In a small robot arm, each twist joint turns on a thin-section ball bearing. This part holds the bearing's inner ring on its hub, and the next link is bolted on top of it. Datum: hub axis, on the hub's end face.
- Inner ring: bore 38.1 mm, face out to Ø41.3, standing 0.05 mm above the hub's end. The outer ring must not be touched.
- Hub: M2.5 tapped holes at (±9, ±11); Ø2 dowels at (11, -5.5) and (-11, 5.5), which also pass into the next link.
- A fixed wall surrounds the part with an opening of Ø44.5.
- A wire lead comes up at (0, 14) in a soft slit sleeve, Ø5 outside and Ø3 inside, which must be gripped here. The lead already carries a plug of 12 x 4.3 or 6.9 x 7.4 mm.
- The joint carries a tilting moment of 7 N m.
- 300 a year.

The ring must be clamped and the hub must not, so this is a flat disc that bears on the ring alone, across the 0.05 mm step. Its Ø41 stays on the inner ring's face and clears the fixed wall by 1.75 mm.

I cut it from 3.04 mm 5052-H32 sheet by laser. That thickness carries the clamping force from the screws, 14.2 mm off the axis, out to the ring at 19 mm. The screw holes and dowel seats are finished on the mill, so that the dowels fit closely. One dowel has a round hole. The other has a slot of 2.5 x 2.04 mm that points at the first, so it fixes the angle without fighting over the distance between them.

The plug passes the Ø18 bore. Its wires then slide through a 3 mm slit into a Ø4.8 hole, which squeezes the Ø5 sleeve.

The part in build123d (millimetres):

```python
"""Bearing retainer."""

import math
from build123d import *

CLEAR = {2: 2.4, 2.5: 2.9, 3: 3.4}  # clearance holes, ISO 273 medium
SLEEVE_BORE = 3
SLEEVE_HOLE = 4.8
RETAINER_T = 3.04
RETAINER_BORE = 18
HUB_COLLAR = 41
HUB_HOLES = [(x, y) for x in (-9, 9) for y in (-11, 11)]
DOWELS = [(11, -5.5), (-11, 5.5)]
DOWEL_D = 2
DOWEL_SLOT, DOWEL_LINE = (2.5, 2.04), math.degrees(math.atan2(DOWELS[0][1], DOWELS[0][0]))  # the second dowel's slot points at the first
HUB_LEAD = (0, 14)
CUT = Mode.SUBTRACT


def dowel_seats():
    """A hole that locates a metal piece on its hub, and a slot that only clocks it."""
    with BuildSketch() as seats:
        with Locations(DOWELS[0]):
            Circle(DOWEL_D / 2)
        with Locations(DOWELS[1]):
            SlotOverall(*DOWEL_SLOT, rotation=DOWEL_LINE)
    return seats.sketch


with BuildPart() as ring:
    with BuildSketch():
        Circle(HUB_COLLAR / 2)
        Circle(RETAINER_BORE / 2, mode=CUT)
        with Locations(*HUB_HOLES):
            Circle(CLEAR[2.5] / 2, mode=CUT)
        add(dowel_seats(), mode=CUT)
        with Locations(HUB_LEAD):
            Circle(SLEEVE_HOLE / 2, mode=CUT)
            Rectangle(SLEEVE_BORE, HUB_LEAD[1], align=(Align.CENTER, Align.MAX), mode=CUT)
    extrude(amount=RETAINER_T)

result = ring.part
```
